Inner carriage of a linear axis; 300 a year. Datum: its middle, on the body's centre line (x across, y along, z up, mm).

- Body: top face z 23, slot 20 wide.
- Roller axles at z 9.5: 9 mm spigots, 3 high at x 3, y ±60 (M5 screws); 6 high at x −3, y ±25.5 (M6 studs, set from above).
- Belt clamps: 18 wide, y ±67.5 outward, top z 14.7. A rib on the first 10 mm rises to z 17, tapped M4. Each pulls outward, up to 470 N.
- Cover strip, 32 wide, passes over: underside z 27.2 to y ±50, down to 23 at ±100. Its 18 wide ramps stand at z 22, M2.5 screws at x ±5, y ±51.
- Load plate: 46 × 214, underside z 30; M3 screws at x ±19.5, 62 pitch; 3 mm dowels there at y 0.
- Rubber stops: 18 wide, z 15 to 22, meeting y ±107; central screw heads 5.7. About 1.7 kN.
- Switch magnets 10 × 5, both sides, z 16.

Everything hangs on this piece, and its seats must agree with each other. I mill it from 6061-T6 flat bar, the roller side first, and anodise it.

The section is a T. A bar 18 wide drops through the slot with 1 mm to spare on each side. The 46 wide top runs 0.8 mm above the body. A channel 32.8 wide leaves a deck at z 26.8, and the strip passes 0.4 mm over it. The rails beside it carry the load plate on eight M3 threads.

Past y ±46 the deck drops to z 22 for the ramps. Each end is a solid nose that meets the rubber stop, notched 6.4 wide for the screw head.

A cross groove 10.2 long takes each clamp's rib. Its outer face is 18 × 2.1 mm, so 470 N presses with 12 MPa, and the M4 screw only holds the clamp up. Pockets above the studs give a box spanner room.

The model, in CadQuery:

```python
"""Carriage."""

import math
import cadquery as cq

SIDE = 46  # body, caps and carriage
EDGE = 0.3  # lead-in at the mouths of the spigot bores
CARRIAGE_L = 222  # over its end covers
THREAD = {2.5: (0.45, 2.9), 3: (0.5, 3.4), 4: (0.7, 4.5), 5: (0.8, 5.5), 6: (1, 6.6)}
DRILL_POINT = 118
DOWEL_D = 3
REAM_STOCK, REAM_ROOM = 0.2, 0.6  # the pilot hole is so much smaller, and deeper
TRACK_X = 19.5
TRACK_FLAT = 3
COVER_T = 4
PLATE_L = CARRIAGE_L - 2 * COVER_T
SKIRT_Z = 23.8
PLATE_SCREW_X = 19.5
PLATE_SCREW_PITCH = 62
PLATE_SCREWS = [(a * PLATE_SCREW_X, (k - 1.5) * PLATE_SCREW_PITCH) for a in (-1, 1) for k in range(4)]
PLATE_DOWELS = [(-PLATE_SCREW_X, 0), (PLATE_SCREW_X, 0)]
PLATE_DOWEL_DEPTH = 4.3
RAIL_TOP = 30
CHANNEL_W = 32.8
DECK_Z, DECK_END, WINDOW_R = 26.8, 46, 5.5
BAR_W, BAR_Z, BAR_END, NOSE_Z, NOSE_TOP = 18, 9.5, 67.3, 14.9, 22
NOTCH_W, NOTCH_L = 6.4, 15  # in each nose, for the head of the bumper's screw
RAMP_SCREW_X = 5
RAMP_SCREW_Y = 51
SWITCH_MAGNET_HOLE = 10.1
SWITCH_MAGNET_T = 5
SWITCH_MAGNET_Z = 16
ROLLER_D = 32
ROLLER_TIP = 4
ROLLER_X = TRACK_X + TRACK_FLAT / 2 - ROLLER_TIP / 2 - ROLLER_D / 2  # both flanks bear on the track
FIXED_Y, ECCENTRIC_Y, ECCENTRICITY = 60, 26, 0.5
FIXED_SEATS = [(ROLLER_X, -FIXED_Y), (ROLLER_X, FIXED_Y)]
ECCENTRIC_SEATS = [(-ROLLER_X, a * (ECCENTRIC_Y - ECCENTRICITY)) for a in (-1, 1)]
SPIGOT_D = 9
SPIGOT_H = 3
ECCENTRIC_SPIGOT_H = 6
SPIGOT_ROOM = 0.5
AXLE_SCREW_Z, AXLE_HEAD_BORE, AXLE_HOLE = 17, 10, 5.3
STUD_HOLE = 6.4
NUT_SEAT_Z, NUT_POCKET_X, NUT_POCKET_W, NUT_POCKET_L = 21.4, -4.5, 18, 15  # room for a box spanner
CLAMP_Y = 67.5
RIB_L, RIB_TOP = 10, 17
RIB_SCREW_Y, RIB_SCREW_Z, RIB_SCREW_BORE = CLAMP_Y + RIB_L / 2, 21, 8


def both_ends(corners):
    """One half of an outline, closed by its mirror image."""
    return [*corners, *[(-c[0], c[1]) for c in reversed(corners)]]


def point_of(d):
    return d / 2 / math.tan(math.radians(DRILL_POINT / 2))


def core_of(size):
    return round(size - THREAD[size][0], 2)


def drill_depth(size, depth):
    """A blind thread is drilled two pitches deeper."""
    return depth + 2 * THREAD[size][0]


def bored(d, depth):
    return cq.Workplane("XY").circle(d / 2).extrude(-depth)


def drilled(d, depth):
    return (
        cq.Workplane("XZ")
        .polyline([(0, 0), (d / 2, 0), (d / 2, -depth), (0, -depth - point_of(d))])
        .close()
        .revolve(360, (0, 0), (0, 1))
    )


def tapped(size, depth):
    return bored(size, depth).union(drilled(core_of(size), drill_depth(size, depth)))


def reamed(d, depth):
    return bored(d, depth).union(drilled(d - REAM_STOCK, depth + REAM_ROOM))


RAMP_THREAD = 7.2

# the bar, with room for the belt clamp and its rib
bar_side = both_ends([
    (BAR_END, BAR_Z),
    (BAR_END, RIB_TOP),
    (CLAMP_Y + RIB_L, RIB_TOP),
    (CLAMP_Y + RIB_L, NOSE_Z),
    (PLATE_L / 2, NOSE_Z),
    (PLATE_L / 2, SKIRT_Z),
])
carriage = cq.Workplane("YZ").polyline(bar_side).close().extrude(BAR_W / 2, both=True)

# the plate and its channel
plate = cq.Workplane("XY", origin=(0, 0, SKIRT_Z)).rect(SIDE, PLATE_L).extrude(RAIL_TOP - SKIRT_Z)
channel = cq.Workplane("XY", origin=(0, 0, DECK_Z)).rect(CHANNEL_W, 2 * PLATE_L).extrude(RAIL_TOP)
carriage = carriage.union(plate).cut(channel)

# windows over the noses, open at the ends
windows = (
    cq.Workplane("XY", origin=(0, 0, NOSE_TOP))
    .pushPoints([(0, a * (DECK_END + PLATE_L / 2)) for a in (-1, 1)])
    .rect(CHANNEL_W, PLATE_L)
    .extrude(SIDE)
    .edges("|Z")
    .fillet(WINDOW_R)
)
notches = (
    cq.Workplane("XY")
    .pushPoints([(0, -PLATE_L / 2), (0, PLATE_L / 2)])
    .slot2D(2 * NOTCH_L, NOTCH_W, 90)
    .extrude(NOSE_TOP)
)
nut_pockets = (
    cq.Workplane("XY", origin=(0, 0, NUT_SEAT_Z))
    .pushPoints([(NUT_POCKET_X, y) for _, y in ECCENTRIC_SEATS])
    .rect(NUT_POCKET_W, NUT_POCKET_L)
    .extrude(SIDE)
    .edges("|Z")
    .fillet(WINDOW_R)
)
carriage = carriage.cut(windows).cut(notches).cut(nut_pockets)

# rib screws and axle screw heads, from the top of the noses
carriage = (
    carriage.copyWorkplane(cq.Workplane("XY", origin=(0, 0, NOSE_TOP)))
    .pushPoints([(0, -RIB_SCREW_Y), (0, RIB_SCREW_Y)])
    .cboreHole(THREAD[4][1], RIB_SCREW_BORE, NOSE_TOP - RIB_SCREW_Z)
    .pushPoints(FIXED_SEATS)
    .hole(AXLE_HEAD_BORE, NOSE_TOP - AXLE_SCREW_Z)
)

ramp_hole = tapped(2.5, RAMP_THREAD)
for x in (-RAMP_SCREW_X, RAMP_SCREW_X):
    for y in (-RAMP_SCREW_Y, RAMP_SCREW_Y):
        carriage = carriage.cut(ramp_hole.translate((x, y, NOSE_TOP)))

# switch magnets, in both flanks of the bar
magnet_hole = drilled(SWITCH_MAGNET_HOLE, SWITCH_MAGNET_T)
for a in (-1, 1):
    carriage = carriage.cut(
        magnet_hole.rotate((0, 0, 0), (0, 1, 0), a * 90).translate((a * BAR_W / 2, 0, SWITCH_MAGNET_Z))
    )

# roller seats, from below
for seats, spigot, hole in ((FIXED_SEATS, SPIGOT_H, AXLE_HOLE), (ECCENTRIC_SEATS, ECCENTRIC_SPIGOT_H, STUD_HOLE)):
    carriage = (
        carriage.faces("<Z")
        .workplane(origin=(0, 0, BAR_Z))
        .pushPoints(seats)
        .hole(hole)
        .pushPoints(seats)
        .cskHole(SPIGOT_D, SPIGOT_D + 2 * EDGE, 90, spigot + SPIGOT_ROOM)
    )

# plate screws and dowels
carriage = (
    carriage.copyWorkplane(cq.Workplane("XY", origin=(0, 0, RAIL_TOP)))
    .pushPoints(PLATE_SCREWS)
    .hole(3, RAIL_TOP - SKIRT_Z)
)
for x, y in PLATE_DOWELS:
    carriage = carriage.cut(reamed(DOWEL_D, PLATE_DOWEL_DEPTH).translate((x, y, RAIL_TOP)))

result = carriage
```
